- Two rods carry a sliding battery pack that tilts an underwater vehicle.
- They fit between two frame discs, each 4 mm thick with reamed 5 mm holes. The discs' inner faces are 252 mm apart, set by spacers on tie rods; those spacers must keep setting the distance.
- The rods lie on opposite sides of the hull's axis, 82 mm apart.
- The pack weighs about 2.6 kg, is 156 mm long and travels 60 mm at 10 mm/s on dry polymer bushes, one at each end of each rod's run through it.
- The vehicle may stand at any angle. The space is dry.
- Mass counts.
- 20 a year.

Each rod bears half the pack, 13 N. Taken as one load at mid-span, the worst case, an 8 mm aluminium rod sags 13 x 252³ / (48 x 69,000 x 201) = 0.3 mm and sees 16 MPa. At 6 mm it would sag 1 mm, and the bushes would bind sooner. Steel would be stiffer, but nearly three times as heavy.

The rod is bright bar with a spigot of 4.94 mm turned at each end. The surface is hard anodised, since bare aluminium would wear under the bushes; the spigots are turned small to leave room for that coat.

Between the shoulders it measures 251.7 mm, 0.3 mm less than the gap, so the spacers and not the rods set the discs. No screws are needed: the discs trap the rod once the frame is tightened. Both ends are alike, so it goes in either way.

The model, in CadQuery:

```python
"""Guide rod."""

import cadquery as cq

DISC_T = 4
SLIDE_FORE_X = 592
SLIDE_AFT_X = 848
GUIDE_D = 8
GUIDE_SPIGOT_D = 5

length = SLIDE_AFT_X + DISC_T - SLIDE_FORE_X
pin = GUIDE_SPIGOT_D / 2 - 0.03  # leaves room for the hard coat
end = [
    (0, 0),
    (0, pin - 0.3),
    (0.3, pin),
    (DISC_T + 0.15, pin),
    (DISC_T + 0.15, GUIDE_D / 2 - 0.4),
    (DISC_T + 0.55, GUIDE_D / 2),
]
bar = (
    cq.Workplane("XY")
    .polyline(end + [(length - x, r) for x, r in reversed(end)])
    .close()
    .revolve(360, (0, 0, 0), (1, 0, 0))
)

result = bar
```
